- First gear of a small display drive: it sits on a motor's shaft and turns a plastic wheel at right angles.
- The wheel has 18 teeth of normal module 0.5, cut for a right-handed single start at 5.2° lead angle, and is about 10 mm across its tips.
- Datum: the motor's face. The 2 mm shaft stands out 11 mm; a boss round it is 1.6 mm high.
- The wheel's axis crosses 7.5 mm above the face, 7.27 mm to the side of the shaft.
- Another wheel, 12.7 mm across, has its axis 16.5 mm above the face and in line with the first. Its teeth start 2.2 mm to one side of the shaft's middle, and nothing may touch them.
- 5,600 rpm at 0.75 mN m, 1.5 mN m at most.
- The motor's bearings must not be loaded by force during fitting.
- 50 a year, greased.

The 7.27 mm between axes, less the wheel's pitch radius of 4.52 mm, leaves a pitch diameter of 5.5 mm. The thread is 6.5 mm outside and 4.25 mm at the root, with a lead of 1.58 mm. Brass is quick to turn and thread, and runs smoothly on a plastic wheel.

The teeth touch within about 3 mm of the wheel's axis. I start the worm 2.5 mm above the motor's face, 0.9 mm clear of the boss, and end it flush with the shaft. At 8.5 mm long it reaches 3.5 mm past the axis, enough for full contact, and still passes the second wheel by about 1 mm.

Pressing it on would load the motor's bearings, so the bore is reamed to 2.02 mm and slides on with retaining compound. The bond covers π × 2 × 8.5 = 53 mm²; at 5 MPa it holds over 250 N mm against the motor's 1.5. A countersink at the lower end leads the shaft in. Under the thread 1.1 mm of wall remains.

CAD program (build123d, mm):

```python
"""Worm. Z = 0 is its lower end, 2.5 mm above the motor's face; Z runs along the shaft, away from the motor."""

import math
from build123d import *

UP = (Align.CENTER, Align.CENTER, Align.MIN)
DOWN = (Align.CENTER, Align.CENTER, Align.MAX)
LEAD_IN = 0.3
MODULE = 0.5
WORM_PITCH_D = 5.5
WORM_L = 8.5
HELIX = math.degrees(math.asin(MODULE / WORM_PITCH_D))
LEAD = math.pi * MODULE / math.cos(math.radians(HELIX))
MOTOR_SHAFT = 2


def rounds(plane, places, d, length, mode=Mode.ADD):
    """Bosses or holes that start on the plane and run along its normal, or against it."""
    with Locations(*[plane.location * Pos(*place) for place in places]):
        Cylinder(d / 2, abs(length), align=UP if length > 0 else DOWN, mode=mode)


def turned(profile):
    """Revolves corners (diameter, z) about Z."""
    with BuildSketch(Plane.XZ) as half:
        Polygon(*[(d / 2, z) for d, z in profile], align=None)
    revolve(half.sketch, axis=Axis.Z)


def stepped(plane, places, profile, mode=Mode.ADD):
    """Bosses or holes of corners (diameter, height over the plane)."""
    with BuildPart() as shape:
        turned([(0, profile[0][1]), *profile, (0, profile[-1][1])])
    with Locations(*[plane.location * Pos(*place) for place in places]):
        add(shape.part, mode=mode)


def countersinks(plane, places, d, way=-1):
    """Cones of 90 degrees, d wide on the plane, that point against its normal or along it."""
    stepped(plane, places, [(d, 0), (1, way * (d - 1) / 2)], Mode.SUBTRACT)


def bore(d, z0, z1):
    rounds(Plane.XY.offset(z0), [(0, 0)], d, z1 - z0, Mode.SUBTRACT)


def mouths(d, z0=None, z1=None):
    """Lead-ins at the lower and the upper end of a bore on Z."""
    for z, way in ((z0, 1), (z1, -1)):
        if z is not None:
            countersinks(Plane.XY.offset(z), [(0, 0)], d, way)


WORM_D, WORM_ROOT_D = WORM_PITCH_D + 2 * MODULE, WORM_PITCH_D - 2.5 * MODULE
WORM_GROOVE, WORM_BORE = 0.36, MOTOR_SHAFT + 0.02  # width at the root; it slides on the shaft, and retaining compound holds 250 N mm against the motor's 1.5

flank = math.tan(math.radians(20)) * (WORM_D + 0.2 - WORM_ROOT_D) / 2
with BuildPart() as groove:
    with BuildLine() as path:
        Helix(LEAD, LEAD, WORM_PITCH_D / 2)
    with BuildSketch(Plane.XZ):
        Polygon(*[(d / 2, way * w) for d, w, way in ((WORM_ROOT_D, WORM_GROOVE / 2, -1), (WORM_D + 0.2, WORM_GROOVE / 2 + flank, -1), (WORM_D + 0.2, WORM_GROOVE / 2 + flank, 1), (WORM_ROOT_D, WORM_GROOVE / 2, 1))], align=None)
    sweep(path=path.line, is_frenet=True)
with BuildPart() as worm:
    Cylinder(WORM_D / 2, WORM_L, align=UP, rotation=(0, 0, 70))
    for k in range(-1, math.ceil(WORM_L / LEAD) + 1):
        add(Pos(0, 0, k * LEAD) * groove.part, mode=Mode.SUBTRACT)
    bore(WORM_BORE, 0, WORM_L)
    mouths(MOTOR_SHAFT + 2 * LEAD_IN, z0=0)

result = worm.part
```
